The shaft ties a propeller hub to two bearings in a drone motor; it carries 800 N of upward pull and 9 N m of bending but no drive torque, and sits in pesticide mist. From the motor's underside, bearings of 20 mm bore lie at z 8 to 17 and 28 to 37, and the hub, bored 20.03 mm, pushes up from z 44.7; the propeller seats on the hub at z 49, its M6 screws pass at (±15, ±13) mm, and its 11 mm pin enters on the axis. The upper bearing stays with the shaft, while the lower one must slide off by hand; below it go a 1.2 mm circlip for 20 mm shafts and a cap with three M4 screws on a 13 mm circle, all above z 0. 40,000 a year.

Upward pull from the hub calls for a flange on top of it. The flange is 38 mm across and 4 mm thick, with notches of 5.3 mm radius that leave metal round the propeller screws. It ends 0.3 mm below the seat, so the propeller bears on the hub alone. Four countersunk M4 holes on a 29 mm circle hold it down.

Turned from 40 mm bar, it would start at 0.42 kg and end near 0.1 kg. An upset forging avoids that. Stainless 420 resists the mist and can be hardened and ground.

The lower journal is 19.99 mm, a sliding fit. From z 28 it is 20.01 mm, a press fit for the upper bearing.

An 11 mm blind bore takes the pin and saves mass. At the upper bearing, 9 N m on that tube is only 13 MPa. The circlip groove is 0.4 mm wider on its unloaded side, so the clip can follow the bearing. Between groove and M4 threads 1.0 mm remains, and outside each countersink the flange's rim is 0.4 mm.

The part in build123d (millimetres):

```python
"""Shaft."""

import math
from build123d import *

SEAT_Z = 49
PROP_X = 30
PROP_Y = 26
LEAD_IN = 0.4
SHAFT_D = 20
JOURNAL_D = SHAFT_D + 0.01
LOWER_JOURNAL_D = SHAFT_D - 0.01  # g5: it slips through the upper ring, and out of the lower one when the bell is lifted off
LOWER_BEARING_Z = 8
UPPER_BEARING_Z = 28
JOURNAL_Z = UPPER_BEARING_Z - 1  # the k5 seat begins here, with a taper
FLANGE_R, FLANGE_T = 19, 4
FLANGE_TOP = SEAT_Z - 0.3  # the propeller bears on the seat alone
FLANGE_Z = FLANGE_TOP - FLANGE_T
SCALLOP_R, LOBE_FILLET = 5.3, 2.5
FLANGE_SCREW_R = 14.5
SHAFT_BORE, SHAFT_BORE_CHAMFER = 11, 0.7
SHAFT_BORE_Z = 23
CLIP_GROOVE_D = 19
CLIP_GROOVE_W = 1.3
CLIP_LAND = 1.5
CLIP_TRAVEL = 0.4  # the groove is widened on its unloaded side, so that the clip follows the inner ring
SHAFT_Z = LOWER_BEARING_Z - CLIP_GROOVE_W - CLIP_LAND
CAP_SCREW_R = 6.5
SCREW_D = 4
SCREW_HEAD = 8
SCREW_RIM = 0.3
SCREW_CLEAR = 4.3
CSK_BORE, HEAD_SINK = 8.2, 0.3
CSK_DEPTH = HEAD_SINK + SCREW_RIM  # the cone begins at the floor of a counterbore
END_TAP_DEPTH, END_DRILL_DEPTH = 9, 11.5
DRAFT = 1.5
LOW = (Align.CENTER, Align.CENTER, Align.MIN)


def polar(r, angle):
    return r * math.cos(math.radians(angle)), r * math.sin(math.radians(angle))


def lean(height, angle=DRAFT):
    return height * math.tan(math.radians(angle))


def near(shape, point):
    return shape.vertices().sort_by_distance((*point, 0))[0]


def radius_of(vertex):
    return math.hypot(vertex.X, vertex.Y)


def profile(points):
    """A half section on the XZ plane from (radius, height) or (radius, height, fillet)."""
    with BuildSketch(Plane.XZ) as section:
        with BuildLine():
            Polyline([p[:2] for p in points], close=True)
        make_face()
        for p in points:
            if len(p) == 3:
                fillet(near(section, p[:2]), p[2])
    return section.sketch


PROP_HOLES = [(sx * PROP_X / 2, sy * PROP_Y / 2) for sx, sy in ((1, 1), (-1, 1), (-1, -1), (1, -1))]
FLANGE_SCREWS = [polar(FLANGE_SCREW_R, 90 * k) for k in range(4)]
CAP_SCREWS = [polar(CAP_SCREW_R, 120 * k) for k in range(3)]


def flange_outline(play=0.0):
    """Four lobes between the propeller screws."""
    with BuildSketch() as lobes:
        Circle(FLANGE_R + play)
        with Locations(PROP_HOLES):
            Circle(SCALLOP_R - play, mode=Mode.SUBTRACT)
        tips = [v for v in lobes.vertices() if abs(radius_of(v) - FLANGE_R - play) < 0.01 and min(abs(v.X), abs(v.Y)) > 1]
        fillet(tips, LOBE_FILLET + play)
    return lobes.sketch


def countersink():
    """For a DIN 7991 screw, down from z = 0: its head lies below the face."""
    r = SCREW_CLEAR / 2
    with BuildPart() as hole:
        revolve(profile([(0, 0), (0, -FLANGE_T), (r, -FLANGE_T), (r, r - SCREW_HEAD / 2 - CSK_DEPTH), (SCREW_HEAD / 2, -CSK_DEPTH), (CSK_BORE / 2, -CSK_DEPTH), (CSK_BORE / 2, 0)]), Axis.Z)
    return hole.part


def journal_section():
    """From the shaft's end to the flange, without lead-in and groove."""
    return [(LOWER_JOURNAL_D / 2, SHAFT_Z), (LOWER_JOURNAL_D / 2, JOURNAL_Z), (JOURNAL_D / 2, UPPER_BEARING_Z), (JOURNAL_D / 2, FLANGE_Z)]


r, floor = LOWER_JOURNAL_D / 2, CLIP_GROOVE_D / 2
flank, free_flank = LOWER_BEARING_Z - CLIP_GROOVE_W, LOWER_BEARING_Z + CLIP_TRAVEL
with BuildPart() as shaft:
    revolve(profile([(0, SHAFT_Z), (r - LEAD_IN, SHAFT_Z), (r, SHAFT_Z + LEAD_IN), (r, flank), (floor, flank), (floor, free_flank),
                     (r, free_flank), *journal_section()[1:], (0, FLANGE_Z)]), Axis.Z)
    with BuildSketch(Plane.XY.offset(FLANGE_Z)):
        add(flange_outline())
    extrude(amount=FLANGE_T)
    bore = SHAFT_BORE / 2  # it centres the propeller
    revolve(profile([(0, FLANGE_TOP), (0, SHAFT_BORE_Z - lean(bore, 20)), (bore, SHAFT_BORE_Z), (bore, FLANGE_TOP - SHAFT_BORE_CHAMFER),
                     (bore + SHAFT_BORE_CHAMFER, FLANGE_TOP)]), Axis.Z, mode=Mode.SUBTRACT)
    with Locations([(x, y, FLANGE_TOP) for x, y in FLANGE_SCREWS]):
        add(countersink(), mode=Mode.SUBTRACT)
    with Locations([(x, y, SHAFT_Z) for x, y in CAP_SCREWS]):
        Cylinder(SCREW_D / 2, END_TAP_DEPTH, align=LOW, mode=Mode.SUBTRACT)
        Cylinder((SCREW_D - 0.7) / 2, END_DRILL_DEPTH, align=LOW, mode=Mode.SUBTRACT)

result = shaft.part
```
